A patient hoist's winch sits between two upright plates, 60 mm apart. This one carries the motor. Sizes in mm from the spool's axis, x along the rail, z up.
- Fixed spool axle: 15 mm spigot at (0, 0).
- Drive shaft: 6903 bearing, 17 × 30 × 7, at (61, 0).
- Tape roller's axle, 10 mm, at (10.6, −90).
- Battery rods, 6 mm, at (−83, −71) and (−127.5, −10).
- Gearmotor: M5 at (99, 30), (27, 34) and (71, −57), reacting 18 N m.
- Battery strap: M4 at (−153.5, −65).
- Trolley above: M5 from the top at x = ±68, z = 85.5. Top sheet: M4 at x = −108 and 97, z = 62. Bottom sheet: M4 at x = −120 and 98, z = −115.
- A caught fall pulls about 5.3 kN through this plate.
- It hangs overhead, so keep it light.
- 400 a year, inside a dry housing.

All these seats must lie true to one another in one flat piece, so it is laser-cut from 6061-T6 plate, then bored and tapped on the mill.

The thickness, 9.53 mm, comes from the edge screws: an M5 thread in the edge keeps 2.3 mm of metal each side. In a caught fall each of the two trolley screws pulls 2.7 kN, and the spigot presses its hole with 5,300 / (15 × 9) = 39 MPa.

The bearing's seat is 7 mm deep from the inner face and leaves a 2.5 mm shoulder with a 27 mm opening for the shaft. The roller's axle and battery rods sit in blind holes 5.3 deep, so the opposite plate traps them without screws.

Two ears, 24 wide, reach up to the trolley. Windows between the seats take out weight, and an upper corner is cut away.

The model, in build123d:

```python
"""Motor plate, drawn flat as seen from the motor: x along the rail, and the brief's z along y.
Heights count from the rail's underside, so the spool's axis is at (0, -100). The inner face, toward the spool, is on z = 0."""

from build123d import *

TROLLEY_T = 9.53
TROLLEY_TOP = -5
TROLLEY_SCREW_X = 68
EAR_Z = TROLLEY_TOP - TROLLEY_T
LEAD_IN = 0.4
SEAT_FIT = 0.02  # what a bearing's seat is under its ring (N7)
SIDE_T = 9.53
SIDE_X0, SIDE_X1, SIDE_TOP, SIDE_FOOT, EAR_W = -165.5, 110, -38, -215, 24
SIDE_STEP = (-135, -100)  # the corner that is cut away for the wiring
SIDE_WINDOWS = [(-120, -137, 44, 38), (-85, -81, 54, 50), (-46, -191, 72, 26), (-122, -184, 48, 22)]  # x, z, length, height
MOTOR_WINDOWS = [(-48, -140, 44, 56), (-14, -65, 52, 22), (62, -184, 62, 26), (12, -148, 50, 26)]
TOP_SCREWS, FOOT_SCREWS = (-108, 97), (-120, 98)
SPOOL_Z = -100
MODULE = 1
GEAR_TEETH = 100
PINION_TEETH = 22
TAPE_T = 1.2
SPIGOT_D = 15
ROLLER_D = 20
ROLLER_Z = -190
ROLLER_AXLE_D = 10
BLIND = 5.3  # depth of the seats that hold the roller's axle and the battery rods
LUGS = [(38, 30), (-34, 34), (10, -57)]
BATTERY = (79, 56, 100)
STRAP_Z = -165
BATTERY_ROOM = 2
STRAP_R = 1.5
PINION_X = MODULE * (GEAR_TEETH + PINION_TEETH) / 2
ROLLER_X = (ROLLER_D + TAPE_T) / 2
END_STRAP_AT, BATTERY_TOP = SIDE_X0 - STRAP_R, SIDE_FOOT + BATTERY[2] + BATTERY_ROOM + 3
END_BATTERY_X = END_STRAP_AT + BATTERY[0] / 2
BATTERY_RODS = [(END_STRAP_AT + BATTERY[0] + BATTERY_ROOM + 3, STRAP_Z - 6), (END_BATTERY_X, BATTERY_TOP)]
END_STRAP_X = SIDE_X0 + 12
PITCH = {3: 0.5, 4: 0.7, 5: 0.8, 6: 1, 8: 1.25, 10: 1.5}
BEARINGS = {"608": (8, 22, 7, 12.5), "30-8": (8, 22, 11, 12.5), "6803": (17, 26, 5, 19.9), "6804": (20, 32, 7, 23.8), "6903": (17, 30, 7, 21.2)}  # bore, outside, width, inner ring


def tapped(size, depth=None):
    """A tapped hole at the active locations: through, or blind with its tap drill running on."""
    Hole(size / 2, depth)
    if depth:
        Hole((size - PITCH[size]) / 2, depth + 3 * PITCH[size])


def led_in(d, depth=None):
    """A bore with a lead-in, down from the active locations."""
    CounterSinkHole(d / 2, d / 2 + LEAD_IN, depth, counter_sink_angle=90)


def windows(rows, radius=8):
    for x, y, length, height in rows:
        with Locations((x, y)):
            RectangleRounded(length, height, radius, mode=Mode.SUBTRACT)


def facing(x, y, z, way, across=None):
    """A place whose z axis points along way."""
    return Location(Plane((x, y, z), x_dir=across, z_dir=way))


EDGE_TAPS = [*[(x, EAR_Z, 1, 5, 13) for x in (-TROLLEY_SCREW_X, TROLLEY_SCREW_X)], *[(x, SIDE_TOP, 1, 4, 11) for x in TOP_SCREWS], *[(x, SIDE_FOOT, -1, 4, 11) for x in FOOT_SCREWS]]  # x, z, way out, size, depth
MOTOR_TAPS = {4: [(END_STRAP_X, STRAP_Z)], 5: [(PINION_X + x, SPOOL_Z + z) for x, z in LUGS]}


def side_outline(cut_outs):
    ears = [(x + way * EAR_W / 2, z) for x in (TROLLEY_SCREW_X, -TROLLEY_SCREW_X) for way, z in ((1, SIDE_TOP), (1, EAR_Z), (-1, EAR_Z), (-1, SIDE_TOP))]
    with BuildSketch() as outline:
        Polygon((SIDE_X0, SIDE_FOOT), (SIDE_X1, SIDE_FOOT), (SIDE_X1, SIDE_TOP), *ears, (SIDE_STEP[0], SIDE_TOP), SIDE_STEP, (SIDE_X0, SIDE_STEP[1] - 25), align=None)
        fillet(outline.vertices(), 2)
        windows(SIDE_WINDOWS + cut_outs)
    return outline.sketch


def side_seats(bearing):
    """Diameter, depth and places of what both side plates hold."""
    _, outside, width, _ = BEARINGS[bearing]
    return [(outside - SEAT_FIT, width, [(PINION_X, SPOOL_Z)]), (SPIGOT_D, None, [(0, SPOOL_Z)]), (ROLLER_AXLE_D, BLIND, [(ROLLER_X, ROLLER_Z)]), (6.1, BLIND, BATTERY_RODS)]


cut_outs = MOTOR_WINDOWS
inner_face = 0
bearing = "6903"
holes = MOTOR_TAPS.items()

outside = BEARINGS[bearing][1]
with BuildPart() as plate:
    extrude(side_outline(cut_outs), SIDE_T, dir=(0, 0, 1))
    with Locations((PINION_X, SPOOL_Z)):
        Hole(outside / 2 - 1.5)
    for d, depth, spots in side_seats(bearing):
        with Locations(*[facing(x, z, inner_face, (0, 0, 1 if inner_face else -1)) for x, z in spots]):
            led_in(d, depth)
    for d, spots in holes:
        with Locations(*spots):
            Hole(d / 2)
    for x, z, way, size, depth in EDGE_TAPS:
        with Locations(facing(x, z, SIDE_T / 2, (0, way, 0))):
            tapped(size, depth)

result = plate.part
```
